- This strip is the lithium source of a flat wound cell that must deliver at least 0.9 Ah up to 4.2 V, at 1 A.
- Datum: the roll's middle; the flats run 24 mm to each side of it, and turns count from the core.
- The anode is 50.5 mm wide on the same centreline, with graphite on both faces in turns 4 to 11. The graphite ends 16 mm right of the datum. A separator lies on each face of the cathode, and each cathode turn lies outside the anode turn of the same number.
- Strips already on the mandrel hold the cathode from turn 3.
- An aluminium tab, 9 x 0.1 mm, is welded to the outward face in turn 12, centred 12 mm right of the datum.
- The whole roll must fit a cup 3.9 mm deep.
- Yearly need: 50,000.

At about 1.36 mAh/cm² for a 27 µm LCO coating, 0.9 Ah needs 660 cm². I coat both faces of a 48 mm strip for eight turns each, about 0.78 m a face. That gives 750 cm² and 1.02 Ah.

The foil is 16 µm aluminium, which withstands 4.2 V. It carries 1 / 0.77 = 1.3 A/mm².

The two coatings are staggered. The outward one covers turns 3 to 10 and the inward one turns 4 to 11, because those are the places where graphite lies opposite. Each stops 9 mm from the middle, 7 mm short of the graphite's end, and the strip is 1.25 mm narrower than the anode a side.

The strip makes ten turns in all. Its bare tail wraps the roll and gives the tab clean metal to weld to.

The model, in build123d:

```python
"""Cathode. LCO on both faces of aluminium foil; the bare tail carries the positive tab and wraps the roll."""

from itertools import pairwise
from build123d import *

TAB_T = 0.1
AL_FOIL, LCO, CU_FOIL, GRAPHITE, SEPARATOR = 0.016, 0.027, 0.01, 0.032, 0.025
CATHODE_W = 48
FLAT = 48
ANODE_TURNS, CATHODE_TURNS = 11, 10
GAP = 0.01  # what pressing leaves open of the mandrel's slot, and behind the anode's end
WELD_TAPE_T = 0.03
TAPE_T = 0.025
STEP_X, LCO_X, TAPE_X, GRAPHITE_X, HEAD_X = 2.5, 9, 14, 16, 19
QUARTERS = [(1, -1), (-1, -1), (-1, 1), (1, 1)]
ENTRY, STOP = 8, 4 * ANODE_TURNS
COATED, TAIL = range(ENTRY + 4, STOP), ENTRY + 4 * CATHODE_TURNS - 1
PLIES = {  # from the inside outward: thickness, the quarters that hold it, and how far from the middle it begins and ends
    "gap": (GAP, [2, 3, STOP]),
    "upper crank tape": (WELD_TAPE_T, [1]),
    "negative tab": (TAB_T, [1]),
    "inner graphite": (GRAPHITE, COATED, GRAPHITE_X, GRAPHITE_X),
    "copper": (CU_FOIL, range(STOP), GRAPHITE_X, GRAPHITE_X),
    "outer graphite": (GRAPHITE, COATED, GRAPHITE_X, GRAPHITE_X),
    "lower crank tape": (WELD_TAPE_T, [1]),
    "inner separator": (SEPARATOR, range(1, STOP + 3), STEP_X, STEP_X),
    "inner weld tape": (WELD_TAPE_T, [STOP]),
    "inner edge tape": (TAPE_T, [ENTRY, COATED[0], COATED[-1]]),
    "inner LCO": (LCO, COATED, LCO_X, LCO_X),
    "aluminium": (AL_FOIL, range(ENTRY, TAIL + 1), HEAD_X, TAPE_X),
    "outer LCO": (LCO, range(ENTRY, STOP - 4), LCO_X, LCO_X),
    "outer edge tape": (TAPE_T, [ENTRY, COATED[-1] - 4]),
    "positive tab": (TAB_T, [STOP]),
    "outer weld tape": (WELD_TAPE_T, [STOP]),
    "outer separator": (SEPARATOR, range(1, STOP - 1), STEP_X, STEP_X),
    "closing tape": (TAPE_T, [TAIL]),
}


def level(name, quarter):
    """(inner z, outer z) of a ply in that quarter, from the core: it lies tight on all that was wound before it."""
    stack = [(ply, q) for q in range(quarter % 4, quarter + 1, 4) for ply in PLIES if q in PLIES[ply][1]]
    z = sum(PLIES[ply][0] for ply, _ in stack[:stack.index((name, quarter))])
    return [QUARTERS[quarter % 4][1] * height for height in (z, z + PLIES[name][0])]


def stations(name):
    """A ply's course: its inner and outer point, (x, z), at both ends of each quarter."""
    _, quarters, start, end = PLIES[name]
    course = [[q, x] for q in quarters for x in ((STEP_X, FLAT / 2) if q % 2 else (FLAT / 2, STEP_X))]
    course[0][1], course[-1][1] = start, end
    return [[(QUARTERS[q % 4][0] * x, z) for z in level(name, q)] for q, x in course]


def winding(width, *names):
    """Plies wound about y: flats joined by half circles. Plies that lie on each other are drawn as one"""
    with BuildPart() as wound:
        with BuildSketch(Plane.XZ.offset(-width / 2)):
            for course in map(stations, names):
                for half_turn in (course[k:k + 5] for k in range(0, len(course) - 1, 4)):
                    with BuildLine():
                        for face in zip(*half_turn):
                            for a, b in pairwise(face):
                                TangentArc(a, b, tangent=(a[0], 0)) if a[0] == b[0] else Line(a, b)
                        Line(half_turn[0])
                        Line(half_turn[-1])
                    make_face()
        extrude(amount=width)
    return wound.part


result = winding(CATHODE_W, "aluminium", "inner LCO", "outer LCO")
```
